Carrier for 5 kg of electrical gear on the flat back of an X-ray stand's column; 120 a year. Datum: its middle on that face, x right seen from the column's front, z up.

Devices, height × depth:
- inverters 118 × 108: x 0, ±85, z 330
- relay 99 × 114: 105, 95
- supply 115 × 30: 0, −30
- breaker 80, filter 80, contactors 78 high: x −95, −20, 45, 95, z −190
- terminals 26 high: 0, −305

Each has M4 screws 7 mm beyond both ends; the column is threaded behind them, and for an M5 earth screw at −40, −354.

Board standoffs: x 0, ±84, z 91, 199. Column grommets, 27 and 15 mm across: x 0, z 435, −435.

Sides, 85 mm out: M63 hoses both at z −395; M20 glands left at −270, −315; 22 mm button right at 200.

A 1.5 mm cover, 290 × 940 × 150 outside, closes front and ends: M4 at x ±132, z 0, ±420.

The cover brings front, top and bottom, so the chassis needs only a back, two sides and something to screw the cover to. One sheet folded to a C does all that: a 290 mm back, sides 148.5 mm deep, and 24 mm lips turned inward. The lips take six press nuts and stiffen the long edges.

It is 2 mm DC01, laser-cut with its holes and then folded; those for standoffs and press nuts are drilled. At 934 mm it leaves 3 mm at each end for the cover's folds. The deepest device, at 114 mm, still has over 30 mm in front for wires.

The devices' own M4 screws go through 4.5 mm holes into the column, so they hold the chassis too and it needs no others. Round the column's grommets the holes are 40 and 28 mm, so the back lies flat. The sheet is zinc-plated, not painted, which keeps it conducting for the earth screw and the cover's bond.

CAD program (CadQuery, mm):

```python
"""Cabinet chassis."""

import cadquery as cq

CLEAR = {3: 3.4, 4: 4.5, 5: 5.5, 6: 6.6, 8: 9, 10: 11, 12: 13.5}  # clearance holes, ISO 273 medium
CLINCH_HOLE = 5.4  # for a self-clinching nut M4

COLUMN_D = 200
COLUMN_FRONT = 340
COLUMN_BACK = COLUMN_FRONT + COLUMN_D
COLUMN_WAYS = ((1085, 24), (215, 12))  # cable holes in the back wall: height, diameter
THICK_HOSE_THREAD = 63
COVER_SHEET = 1.5
CABINET_W, CABINET_D, CABINET_H, CABINET_Z, CHASSIS_T = 290, 150, 940, 650, 2
CABINET_SCREWS = [(side * (CABINET_W / 2 - 13), z) for side in (-1, 1) for z in (-420, 0, 420)]
# devices: height, spots
INVERTER, SUPPLY = (118, [(-85, 980), (0, 980), (85, 980)]), (115, [(0, 620)])
BREAKER, FILTER, CONTACTOR = (80, [(-95, 460)]), (80, [(-20, 460)]), (78, [(45, 460), (95, 460)])
SAFETY_RELAY = (99, [(105, 745)])
TERMINALS = (26, [(0, 345)])
EARTH = (-40, 296)
DEVICE_SCREWS = [
    (x, z + side * (h / 2 + 7))
    for h, spots in (INVERTER, SUPPLY, BREAKER, FILTER, CONTACTOR, SAFETY_RELAY, TERMINALS)
    for x, z in spots
    for side in (-1, 1)
]
CONTROL_BOARD = (180, 120)
CONTROL_Z = 795
CONTROL_SCREWS = [(side * (CONTROL_BOARD[0] / 2 - 6), end * (CONTROL_BOARD[1] / 2 - 6)) for side in (-1, 0, 1) for end in (-1, 1)]
CABINET_Y, CABINET_HOSE_Z, MAINS_Z, STOP_BUTTON_Z = COLUMN_BACK + 85, 255, 380, 850
CORD_Z = 335


def drill(plane, origin, points, diameter):
    """Pins that pierce the sheet at points of a plane."""
    return cq.Workplane(plane, origin=origin).pushPoints(points).circle(diameter / 2).extrude(2 * CHASSIS_T, both=True)


bend, depth, lip = 2 * CHASSIS_T, CABINET_D - COVER_SHEET, 24
height = CABINET_H - 4 * COVER_SHEET

# the bent sheet: back, sides and front lips
inside = (
    cq.Workplane("XY")
    .box(CABINET_W - 2 * CHASSIS_T, depth - 2 * CHASSIS_T, height, centered=(True, False, True))
    .edges("|Z")
    .fillet(bend - CHASSIS_T)
    .translate((0, CHASSIS_T, 0))
)
opening = cq.Workplane("XY", origin=(0, depth, 0)).box(CABINET_W - 2 * lip, 2 * bend, height)
chassis = (
    cq.Workplane("XY")
    .box(CABINET_W, depth, height, centered=(True, False, True))
    .edges("|Z")
    .fillet(bend)
    .cut(inside)
    .cut(opening)
)

# holes in the back
back = (0, 0, -CABINET_Z)
chassis = (
    chassis.cut(drill("XZ", back, DEVICE_SCREWS, CLEAR[4]))
    .cut(drill("XZ", back, [EARTH], CLEAR[5]))
    .cut(drill("XZ", (0, 0, CONTROL_Z - CABINET_Z), CONTROL_SCREWS, 4.2))
)
for z, diameter in COLUMN_WAYS:
    chassis = chassis.cut(drill("XZ", back, [(0, z)], diameter + 16))

# holes in the lips
chassis = chassis.cut(drill("XZ", (0, depth, 0), CABINET_SCREWS, CLINCH_HOLE))

# holes in the sides
for side, z, diameter in (
    (1, CABINET_HOSE_Z, THICK_HOSE_THREAD + 0.5),
    (-1, CABINET_HOSE_Z, THICK_HOSE_THREAD + 0.5),
    (-1, MAINS_Z, 20.3),
    (-1, CORD_Z, 20.3),
    (1, STOP_BUTTON_Z, 22.3),
):
    chassis = chassis.cut(drill("YZ", (side * CABINET_W / 2, 0, -CABINET_Z), [(CABINET_Y - COLUMN_BACK, z)], diameter))

result = chassis
```
